- Fixes one end of a robot's lifting rail to the deck.
- Screws: two M5 from above, 16 mm apart along the robot. Datum: the one nearer the deck's end.
- Rail: 12 mm stainless tube, joined to the foot for good. At some feet it stands upright, centred 34 mm from the datum; at the others it lies flat from 26 mm onward. One foot must serve both.
- Room: the deck ends as little as 12 mm beyond the datum screw and 14 mm outboard of the screws. A hood's edge lies 15 mm inboard.
- The finished guard strays by up to 1.5 mm each way along the robot.
- Load, if the rail alone takes a 180 N lift: about 107 N up, acting 98 mm outboard, so 10.5 N m of roll.
- Weather and road salt. 160 a year.

Roll sizes this plate, since the rail stands far outboard. The 10.5 N m twist the 20 mm wide strip between tube and screws. At 6 mm thick that is about 53 MPa in shear; at 3 mm it would be about 190, well past what 304 bears.

The outline is a plain 20 × 56 mm rectangle with 5 mm corners, laser-cut. Both screws sit toward one end, at 10 and 26 mm, which leaves the other end free for the tube, standing or lying. The foot is symmetrical about its length, so the same piece fits every corner.

The holes are slots of 5.5 × 8.5 mm along the robot, which take up the guard's welding error. Being stainless like the tube, the foot is welded and passivated with it.

The model, in CadQuery:

```python
"""Rail foot. z = 0 is the deck's top and y = 0 the foot's end; the datum screw is at y = 10, and the tube lies toward +y."""

import cadquery as cq

CLEAR = {3: 3.4, 4: 4.5, 5: 5.5, 6: 6.6, 8: 8.4}  # clearance holes
RAIL_FOOT_T = 6
FOOT_W = 20
FOOT_L = 56
FOOT_HOLES = (10, 26)
FOOT_FLOAT = 3  # the feet are slotted by what a welded guard strays

foot = (
    cq.Workplane("XY")
    .box(FOOT_W, FOOT_L, RAIL_FOOT_T, centered=(True, False, False))
    .edges("|Z")
    .fillet(5)
    .faces(">Z")
    .workplane(origin=(0, 0, 0))
    .pushPoints([(0, y) for y in FOOT_HOLES])
    .slot2D(FOOT_FLOAT + CLEAR[5], CLEAR[5], 90)
    .cutThruAll()
)

result = foot
```
